- Rear half of a filament feeder's housing; a lid meets its blocks at z = 16 and its side and bottom walls at z = 24.3. Three M3 screws hold the lid: two run on into the motor at x = −15.5, the third, at (21.2, −15.5), into a 4 × 5 mm insert set from behind.
- Datum: motor shaft axis at the motor's face; x right, y up, z toward the lid.
- Motor: pilot 22 × 2 mm, M3 threads at x, y = ±15.5. A 2.5 mm bracket with a 26 mm opening lies between. The M3 set screw of the motor's pinion, at z = 5, takes its key from +y.
- Driven shaft: axis (15.56, 15.56), within 0.1 mm of 22 mm from the motor's. Its 9 × 3 mm bearing sits at z = 5.9 to 8.9, carries 56 N and must pull out by hand.
- Outlet, axis x = 11.1, z = 16: adaptor with groove mount, neck 12 mm from y = −18.5 to −12.5, hexagonal collars 16 mm across flats; 75 N. The filament guide stands on it from y = −8.8: foot 10 × 10 × 2.4 mm, 1 mm off the axis toward +x, stem 6.2 mm square.
- Tension screw, axis y = 22.7, z = 16: 6.9 mm collar bears at x = −19.7; the M4 nut must not turn.
- Lever stops: faces y = 11 and x = −8.2; 180 N.
- Motor at 80 °C; 50,000 a year.

Many positions must hold to one datum, so one moulding carries them all. It is PA6-GF30, for stiffness beside a hot motor.

A 25.6 mm spigot reaches through the bracket. Six crush ribs inside it grip the motor's pilot and fix the distance to the driven shaft. That shaft lies in front of a motor screw. Its bearing therefore has a light push fit, and a 7.6 mm relief behind it gives access to the screw.

The outlet pocket and the screw's channel are open at z = 16, so parts are laid in and the mould opens along the motor's axis. A rib enters the groove mount's neck and takes the 75 N. A hexagonal channel, 7.2 mm across flats, keeps the nut from turning, and its end stops the nut.

One block stops the lever both ways. It and the spring housing are cored from behind, to avoid thick sections. Two 2.5 mm pegs locate the lid.

The model, in FreeCAD:

```python
"""Body."""

from math import cos, radians, sin, tan

import FreeCAD as App
import Part
from FreeCAD import Vector

DRAFT = 0.6
WALL = 2
EDGE = 0.3  # broken edges
FIT = 0.2  # play of moulded faces
SNUG = 0.1  # play of moulded faces that locate, at the split; deeper in, the draft takes it up
CRUSH_RIBS, CRUSH_RIB_ANGLE, LEAD_IN = 6, 15, 0.4  # moulded seats
PRESS, LOCATE, PUSH = 0.1, 0.05, 0.02  # their ribs are tight by this on the diameter
MOTOR_PITCH = 31
PILOT_D = 22
HALF = MOTOR_PITCH / 2
BACK = 2.5  # bracket's front, body's back
FLOOR = 6  # floor of the outlet block
SPLIT = BACK + 13.5  # plane of the filament, where body and lid meet
SEAM = 24.3
MODULE = 0.5
PINION_TEETH = 22
GEAR_TEETH = 66
CENTRES = MODULE * (PINION_TEETH + GEAR_TEETH) / 2
HOB_ANGLE = 45
HOB = (CENTRES * cos(radians(HOB_ANGLE)), CENTRES * sin(radians(HOB_ANGLE)))
SET_SCREW_AT = 5
KEY_WAY = 2.2
BEARING = (5, 6.3, 9, 3)  # bore, inner ring, outside, width
REAR_BEARING = 5.9
BOSS_D = 12.6
RELIEF_D = 7.6
FILAMENT_X = 11.1
LEFT, RIGHT, BOTTOM, TOP, CORNER = -21.7, 25, -20.7, 22.5, 2.7
PLATE_T, PLATE_RIGHT = 2.5, 22
WALL_TOP = 14.3
NOTCH_BOTTOM = 10.6
NOTCH_BACK = 17.3
LONG_SCREWS, SHORT_SCREW = [(-HALF, HALF), (-HALF, -HALF)], (21.2, -HALF)
CLEAR_D = 3.4
POST_D = 7
COUNTERBORE_D = 6.4
INSERT_D, INSERT_LENGTH, UPPER_SCREW_SEAT, LOWER_SCREW_SEAT = 4, 5, 4, 8
SPIGOT_D, SPIGOT_H = 25.6, 2.2
PEGS = [(-11, 15), (22, -9)]
PEG_D = 2.5
PEG_H = 3
STOP_Y = 11  # underside of the block that stops the lever
COLLAR_D, NECK_D, NECK_H, LOWER_COLLAR, UPPER_COLLAR = 16, 12, 6, 2.2, 3.7
NECK_BOTTOM = BOTTOM + LOWER_COLLAR
NECK_TOP = NECK_BOTTOM + NECK_H
ADAPTOR_TOP = NECK_TOP + UPPER_COLLAR
BLOCK_LEFT, BLOCK_TOP, RIB_T = 1, -4.2, 1.7
GUIDE_W = 6.2
GUIDE_FOOT_W = 10
GUIDE_FOOT_H = 2.4
GUIDE_KEY = 1
SPRING_Y = 22.7
HOUSING_RIGHT = -8.2
HOUSING_BOTTOM = 17.4
HOUSING_TOP = 28.1
END_WALL, CHANNEL = LEFT + WALL, 6.8
SHANK_D = 3.9
SCREW_COLLAR_T = 1.2
NUT_X, NUT_AF, NUT_T = -16.5, 7, 3.2
NUT_TRAVEL = (END_WALL + SCREW_COLLAR_T - NUT_X, 1.3)  # from the screw's collar to the end of the channel's hexagon


def polar(radius, angle):
    return Vector(radius * cos(radians(angle)), radius * sin(radians(angle)), 0)


def narrowing(amount):
    """What the mould's draft takes off each side over a height."""
    return abs(amount) * tan(radians(DRAFT))


def outline(points, z, inset, radius):
    """A closed wire round convex, counterclockwise corners, drawn in by the inset; a radius rounds the first, upper right corner."""
    points = [Vector(x, y, z) for x, y in points]
    corners = []
    for i, point in enumerate(points):
        along = (point - points[i - 1]).normalize()
        onward = (points[(i + 1) % len(points)] - point).normalize()
        corners.append(point + (onward - along) * (inset / along.cross(onward).z))
    if not radius:
        return Part.makePolygon(corners + corners[:1])
    radius -= inset
    start = corners[0] - Vector(0, radius, 0)
    middle = corners[0] - Vector(radius, radius, 0) + polar(radius, 45)
    end = corners[0] - Vector(radius, 0, 0)
    arc = Part.Arc(start, middle, end).toShape()
    return Part.Wire([arc] + Part.makePolygon([end] + corners[1:] + [start]).Edges)


def drafted(points, z, amount, radius=0):
    """A block by its corners, from z on, narrowing by the mould's draft."""
    return Part.makeLoft(
        [outline(points, z, 0, radius), outline(points, z + amount, narrowing(amount), radius)], True, True
    )


def span(z, amount, x0, x1, y0, y1):
    """A block by its sides, from z on, narrowing by the mould's draft."""
    return drafted([(x0, y0), (x1, y0), (x1, y1), (x0, y1)], z, amount)


def stud(z, amount, centre, diameter):
    """A round block, from z on, narrowing by the mould's draft."""
    radius = diameter / 2
    return Part.makeCone(radius, radius - narrowing(amount), abs(amount), Vector(*centre, z), Vector(0, 0, amount))


def slot(centre, z, length, width):
    """Outline of a slot along y."""
    x, y = centre
    radius, reach = width / 2, (length - width) / 2
    upper_right, upper_left = Vector(x + radius, y + reach, z), Vector(x - radius, y + reach, z)
    lower_left, lower_right = Vector(x - radius, y - reach, z), Vector(x + radius, y - reach, z)
    return Part.Wire([
        Part.Arc(upper_right, Vector(x, y + reach + radius, z), upper_left).toShape(),
        Part.LineSegment(upper_left, lower_left).toShape(),
        Part.Arc(lower_left, Vector(x, y - reach - radius, z), lower_right).toShape(),
        Part.LineSegment(lower_right, upper_right).toShape(),
    ])


def ribbed_seat(placement, diameter, press, depth):
    """Room for a round part, from its lead-in on the placement's plane along its z axis: crush ribs grip the part, the flutes between them stay clear."""
    grip, clear, step = (diameter - press) / 2, (diameter + FIT) / 2, 360 // CRUSH_RIBS
    half = CRUSH_RIB_ANGLE / 2
    arcs = []
    for at in range(step // 2, 360, step):
        arcs.append(Part.Arc(polar(grip, at - half), polar(grip, at), polar(grip, at + half)).toShape())
        arcs.append(Part.Arc(polar(grip, at + half), polar(clear, at + step / 2), polar(grip, at + step - half)).toShape())
    lead_in = Part.makeCone(clear + 0.05, grip - 0.05, LEAD_IN)
    seat = Part.Face(Part.Wire(arcs)).extrude(Vector(0, 0, depth)).fuse(lead_in)
    seat.Placement = placement
    return seat


def outlet_block():
    """Outline of the block that holds guide and adaptor, half in the body and half in the lid."""
    return [(BLOCK_LEFT, BOTTOM), (RIGHT - CORNER, BOTTOM), (RIGHT, BOTTOM + CORNER), (RIGHT, BLOCK_TOP - CORNER), (RIGHT - CORNER, BLOCK_TOP),
            (BLOCK_LEFT + 4, BLOCK_TOP), (BLOCK_LEFT, BLOCK_TOP - 3.4)]


def shared_rooms(way):
    """What is hollow on one side of the split (-1 body, 1 lid): the nut's channel and the outlet's pockets."""
    collar, neck, foot, guide = (COLLAR_D + FIT) / 2, NECK_D / 2, (GUIDE_FOOT_W + FIT) / 2, (GUIDE_W + SNUG) / 2
    depth = way * (SPLIT - FLOOR)
    # the pockets' sides key the adaptor's hexagons; the rib between them wedges into its groove
    rooms = [
        span(SPLIT, depth, FILAMENT_X - collar, FILAMENT_X + collar, NECK_TOP - SNUG / 2, ADAPTOR_TOP + FIT / 2),
        span(SPLIT, depth, FILAMENT_X - collar, FILAMENT_X + collar, BOTTOM - 1, NECK_BOTTOM + SNUG / 2),
        span(SPLIT, depth, FILAMENT_X + GUIDE_KEY - foot, FILAMENT_X + GUIDE_KEY + foot,
             ADAPTOR_TOP - 1, ADAPTOR_TOP + GUIDE_FOOT_H + SNUG / 2),
        span(SPLIT, depth, FILAMENT_X - neck - 0.6, FILAMENT_X + neck + 0.6, NECK_BOTTOM + RIB_T, NECK_TOP - RIB_T),  # cores the neck's rib
        span(SPLIT, way * guide, FILAMENT_X - guide, FILAMENT_X + guide, ADAPTOR_TOP, BLOCK_TOP + 1),
    ]
    # crush ribs in both halves take up the neck's play
    along_filament = App.Placement(Vector(FILAMENT_X, BOTTOM, SPLIT), App.Rotation(Vector(1, 0, 0), -90))
    rooms.append(ribbed_seat(along_filament, NECK_D, PRESS, ADAPTOR_TOP - BOTTOM))
    across = Vector(END_WALL, SPRING_Y, SPLIT)
    rooms.append(Part.makeCylinder((SHANK_D + FIT) / 2, 2 * WALL, across, Vector(-1, 0, 0)))
    rooms.append(Part.makeCylinder(CHANNEL / 2, HOUSING_RIGHT - END_WALL + 1, across, Vector(1, 0, 0)))
    # keeps the nut from turning; its end stops the nut
    radius = (NUT_AF + FIT) / 2 / cos(radians(30))
    corners = [across + Vector(0, radius * sin(radians(at)), radius * cos(radians(at))) for at in range(0, 360, 60)]
    hexagon = Part.Face(Part.makePolygon(corners + corners[:1]))
    rooms.append(hexagon.extrude(Vector(NUT_X + NUT_T + NUT_TRAVEL[1] - END_WALL, 0, 0)))
    return rooms[0].multiFuse(rooms[1:])


# plate, in two overlapping parts, whose right sides cross where the plate's bends
corner = BOSS_D / 2
body = drafted(
    [(LEFT, BOTTOM + CORNER), (LEFT + CORNER, BOTTOM), (PLATE_RIGHT - 1, BOTTOM), (PLATE_RIGHT - 1, HALF), (LEFT, HALF)],
    BACK, PLATE_T,
)
body = body.fuse(drafted(
    [(PLATE_RIGHT, TOP), (LEFT, TOP), (LEFT, -HALF), (PLATE_RIGHT - 2, -HALF), (PLATE_RIGHT, HALF)],
    BACK, PLATE_T, corner,
))
opening = PILOT_D / 2 + FIT
pilot_room = Part.makeCone(opening, opening + narrowing(PLATE_T), PLATE_T, Vector(0, 0, BACK))
pilot_room.rotate(Vector(0, 0, 0), Vector(0, 0, 1), -45)  # its seam goes under the outlet block
body = body.cut(pilot_room)

# spigot: it grips the motor's NEMA 17 pilot, and so fixes the gears' centres
spigot_base = Vector(0, 0, BACK - SPIGOT_H)
spigot = Part.makeCylinder(SPIGOT_D / 2, SPIGOT_H, spigot_base)
body = body.fuse(spigot.cut(ribbed_seat(App.Placement(spigot_base, App.Rotation()), PILOT_D, LOCATE, SPIGOT_H)))

# way in for the set screw's key, to set the pinion flush with the gear
body = body.cut(span(BACK + PLATE_T, SET_SCREW_AT - KEY_WAY / 2 - BACK - PLATE_T, -KEY_WAY / 2, KEY_WAY / 2, 0, TOP + 1))

# side wall, bottom wall and the post in their corner
post = POST_D / 2 - HALF
body = body.fuse(drafted(
    [(post, post), (LEFT, post), (LEFT, BOTTOM + CORNER), (LEFT + CORNER, BOTTOM), (post, BOTTOM)],
    BACK, SEAM - BACK, POST_D / 2,
))
body = body.fuse(span(BACK, SEAM - BACK, LEFT, LEFT + WALL, -HALF, WALL_TOP))
body = body.fuse(span(BACK, SEAM - BACK, -HALF, BLOCK_LEFT + 1, BOTTOM, BOTTOM + WALL))

# spring housing, upper post and outlet block
body = body.fuse(span(BACK, SPLIT - BACK, LEFT, HOUSING_RIGHT, HOUSING_BOTTOM, HOUSING_TOP))
body = body.fuse(stud(BACK, SPLIT - BACK, LONG_SCREWS[0], POST_D))
body = body.fuse(span(BACK, SPLIT - BACK, LEFT + 1, -HALF, WALL_TOP - WALL, WALL_TOP))
body = body.fuse(drafted(outlet_block(), BACK, SPLIT - BACK))
body = body.fuse(span(BACK, SPLIT - BACK, -HALF - 1, HOUSING_RIGHT, STOP_Y, HOUSING_BOTTOM + WALL))  # stops the lever both ways

# pegs: they bring the lid's bearing in line with the body's
for centre in PEGS:
    peg = Part.makeCylinder(PEG_D / 2, PEG_H, Vector(*centre, SPLIT))
    peg = peg.makeChamfer(EDGE, [edge for edge in peg.Edges if edge.BoundBox.ZMin > SPLIT + EDGE])
    body = body.fuse(peg)

# bearing boss
body = body.fuse(stud(BACK, REAR_BEARING + BEARING[3] - BACK, HOB, BOSS_D))

# notch for the lid's tab
body = body.cut(span(SEAM, NOTCH_BACK - SEAM, LEFT - 1, LEFT + WALL + 1, NOTCH_BOTTOM, WALL_TOP + 1))

# room for the lid's block
body = body.cut(span(SEAM, SPLIT - SEAM, BLOCK_LEFT - FIT, BLOCK_LEFT + 2, BOTTOM - 1, BOTTOM + WALL + 1))
body = body.cut(shared_rooms(-1))

# way in for the lower body screw
body = body.cut(
    span(SPLIT, LOWER_SCREW_SEAT - SPLIT, HALF - COUNTERBORE_D / 2, HALF + COUNTERBORE_D / 2 - FIT, -HALF - COUNTERBORE_D / 2, NECK_TOP + 1)
)

# its seat, which also walls the insert in
body = body.fuse(
    span(FLOOR, LOWER_SCREW_SEAT - FLOOR, HALF - COUNTERBORE_D / 2, HALF + COUNTERBORE_D / 2, NECK_BOTTOM + 1, NECK_TOP - 1)
)

# cores the spring housing from behind
body = body.cut(
    span(BACK, SPLIT - CHANNEL / 2 - WALL - BACK, LEFT + WALL, HOUSING_RIGHT - WALL, HOUSING_BOTTOM + WALL, HOUSING_TOP - WALL)
)

# cores the blocks under the pegs
core_h = SPLIT - WALL - BACK
slimmer = 2 * narrowing(core_h)
for centre in PEGS:
    foot = slot(centre, BACK, 2 * PEG_D, PEG_D + FIT)
    head = slot(centre, BACK + core_h, 2 * PEG_D - slimmer, PEG_D + FIT - slimmer)
    body = body.cut(Part.makeLoft([foot, head], True, True))

for centre in [*LONG_SCREWS, SHORT_SCREW, (HALF, HALF), (HALF, -HALF)]:
    body = body.cut(stud(SEAM, BACK - SEAM, centre, CLEAR_D + 0.4))

# the bearing comes out with the hob shaft, and bares the screw behind it
bearing_plane = App.Placement(Vector(*HOB, REAR_BEARING + BEARING[3]), App.Rotation(Vector(1, 0, 0), 180))
body = body.cut(ribbed_seat(bearing_plane, BEARING[2], PUSH, BEARING[3]))
body = body.cut(Part.makeCylinder(RELIEF_D / 2, REAR_BEARING - UPPER_SCREW_SEAT, Vector(*HOB, UPPER_SCREW_SEAT)))
body = body.cut(Part.makeCylinder(INSERT_D / 2, INSERT_LENGTH, Vector(*SHORT_SCREW, BACK)))

result = body.removeSplitter()
Part.show(result)
```
